Both heads of a 3D printer run along one moving beam, and the printed layer is only as level as that beam is straight. Measured from its middle, a 470 mm steel guide rail, 12 mm wide with M3 holes every 25 mm, lies along its top, and end plates below it take M4 screws at 212 and 228 mm to each side. Each head weighs about 0.5 kg, and both can stand together in the middle; they may bend the beam by 0.03 mm at most. It accelerates sideways at 10 m/s², so it should be light, and the air warms by up to 30 °C. Belt idlers leave 474 mm for its length, and the heads' bodies leave 28 mm for its width. One beam goes into each of 100 printers a year.

Steel tube, 20 × 15 mm with 2 mm walls, meets the limit. Two heads weigh 10 N, and between the inner end screws the span is 424 mm: 10 × 424³ / (48 × 210,000 × 3,500) = 0.02 mm, without counting the rail. Aluminium in this section would give 0.065 mm. It would also grow more than the steel rail and bow as the air warms.

The tube weighs 0.43 kg. It is sawn to 472 mm, 1 mm short of the idlers at each end, and painted.

A 2 mm wall holds too few threads for M3 or M4, so all holes are clearance holes and the threads lie in loose strips inside the tube. The top has ten 3.4 mm holes, one for every second hole of the rail. The underside has four of 4.5 mm for the end plates. Each hole goes through one wall only, which leaves the opposite wall whole.

The part in CadQuery (millimetres):

```python
"""X beam."""

import cadquery as cq

CLEAR = {2.2: 2.7, 2.5: 2.9, 2.9: 3.4, 3: 3.4, 4: 4.5, 5: 5.5, 6: 6.6}     # clearance holes, ISO 273 medium
RAIL_PITCH = 25
X_RAIL_L = 470
BEAM_L = 472
BEAM_W = 20
BEAM_H = 15
BEAM_WALL = 2
BEAM_R = 3
BEAM_SCREWS = (212, 228)


def rail_holes(length):
    count = int(length // RAIL_PITCH) + 1
    return [RAIL_PITCH * (k - (count - 1) / 2) for k in range(count)]


X_RAIL_SCREWS = rail_holes(X_RAIL_L)[::2]
JOINER_SCREWS = [s * x for s in (-1, 1) for x in BEAM_SCREWS]


def make_x_beam():
    bore = (
        cq.Workplane("XY", origin=(0, 0, BEAM_H / 2))
        .box(BEAM_L, BEAM_W - 2 * BEAM_WALL, BEAM_H - 2 * BEAM_WALL)
        .edges("|X").fillet(BEAM_R - BEAM_WALL)
    )
    rail_screws = (
        cq.Workplane("XY", origin=(0, 0, BEAM_H - BEAM_WALL))
        .pushPoints([(x, 0) for x in X_RAIL_SCREWS])
        .circle(CLEAR[3] / 2)
        .extrude(BEAM_WALL)
    )
    joiner_screws = (
        cq.Workplane("XY")
        .pushPoints([(x, 0) for x in JOINER_SCREWS])
        .circle(CLEAR[4] / 2)
        .extrude(BEAM_WALL)
    )
    return (
        cq.Workplane("XY", origin=(0, 0, BEAM_H / 2))
        .box(BEAM_L, BEAM_W, BEAM_H)
        .edges("|X").fillet(BEAM_R)
        .cut(bore)
        .cut(rail_screws)
        .cut(joiner_screws)
    )


result = make_x_beam()
```
